A thruster pod lies in a notch of an 8 mm fin plate, half of it standing out on each face, and a pair of these pieces, one per face, holds it there. From the pod's axis, which runs in the plate's middle plane, the M6 screws pass through the plate 53.8 mm to each side; the pod has a waist 74 mm across and 40.4 wide, to be gripped through a 40 mm wide rubber liner, 3 mm thick and squeezed to 2.4. The pod weighs 3 kg, is lifted at 2 g, pushes 210 N either way along its axis and twists with 4 N m, all in sea water, and sixteen pieces are needed a year.

Thin strip is enough, since the two halves share 210 N and a small twist. I take 316 stainless, 2 mm thick and as wide as the liner, 40 mm. It is laser-cut flat with its holes, bent at the feet and rolled.

The inside radius follows from the waist and the squeezed liner: 37 + 2.4 = 39.4 mm. The arc wraps 150 degrees. It stops short of the plate so that a 75 degree bend and a flat foot fit on each side.

The feet are 21 mm long, with 6.6 mm holes 10 mm from the ends, which puts the screws 53.8 mm from the axis. One screw goes through both straps and the plate, so the halves pull against each other and don't bend the fin.

The liner lies 1 mm deep in the waist. Its edge backs up the friction when the propeller pushes.

The model, in OpenSCAD:

```openscad
// Pod strap. x runs across the pod from the end of one foot, and z outward from the plate's face; the pod's axis lies along y, at x = 63.8 and z = -4.

$fn = 180;
eps = 0.01;

CLEAR_6 = 6.6;
SEAT_DEPTH = 1;
FIN_T = 8;
POD_D = 76;
POD_R = POD_D / 2;
STRAP_T = 2;
STRAP_W = 40;
STRAP_FOOT = 21;
STRAP_WRAP = 75;
STRAP_HOLE = 10;
LINER_T = 3;
LINER_SQUEEZE = 0.6;
STRAP_R = POD_R - SEAT_DEPTH + LINER_T - LINER_SQUEEZE;
STRAP_RISE = ((STRAP_R + 2 * STRAP_T) * cos(STRAP_WRAP) - FIN_T / 2 - 2 * STRAP_T) / sin(STRAP_WRAP);

// runs: [straight, bend angle, inside radius]
STRAP_RUNS = [
    [STRAP_FOOT, STRAP_WRAP, STRAP_T],
    [STRAP_RISE, -2 * STRAP_WRAP, STRAP_R],
    [STRAP_RISE, STRAP_WRAP, STRAP_T],
    [STRAP_FOOT, 0, 0]
];
// holes: [run, along, y, d]
STRAP_HOLES = [
    [0, STRAP_HOLE, 0, CLEAR_6],
    [3, STRAP_FOOT - STRAP_HOLE, 0, CLEAR_6]
];

function normal(a) = [-sin(a), cos(a)];

// The slope of one of the strip's straights.
function strip_slope(runs, run) =
    run == 0 ? 0 : strip_slope(runs, run - 1) + runs[run - 1][1];

// The start of one of the strip's straights, on its underside, as [x, z].
function strip_place(runs, t, run) =
    run == 0 ? [0, 0] : bend_point(runs, t, run - 1, runs[run - 1][1], 0);

// A point in the bend after a straight, turned by b and h above the underside.
function bend_point(runs, t, run, b, h) =
    let (
        a = strip_slope(runs, run),
        radius = runs[run][2],
        centre = runs[run][1] > 0 ? radius + t : -radius
    )
    strip_place(runs, t, run) + runs[run][0] * [cos(a), sin(a)]
        + centre * normal(a) + (h - centre) * normal(a + b);

// The strip's edge line at height h above the underside, from end to end.
function strip_line(runs, t, h) = [
    [0, h],
    for (run = [0 : len(runs) - 1])
        let (angle = runs[run][1], steps = ceil($fn * abs(angle) / 360))
        for (i = [0 : steps])
            bend_point(runs, t, run, angle * i / max(steps, 1), h)
];

module folded_strip(t, width, runs, holes) {
    under = strip_line(runs, t, 0);
    top = strip_line(runs, t, t);
    difference() {
        rotate([90, 0, 0])
            linear_extrude(width, center = true)
                polygon(concat(under, [for (i = [len(top) - 1 : -1 : 0]) top[i]]));
        for (hole = holes) {
            place = strip_place(runs, t, hole[0]);
            translate([place[0], 0, place[1]])
                rotate([0, -strip_slope(runs, hole[0]), 0])
                    translate([hole[1], hole[2], -eps])
                        cylinder(d = hole[3], h = t + 2 * eps);
        }
    }
}

folded_strip(STRAP_T, STRAP_W, STRAP_RUNS, STRAP_HOLES);
```
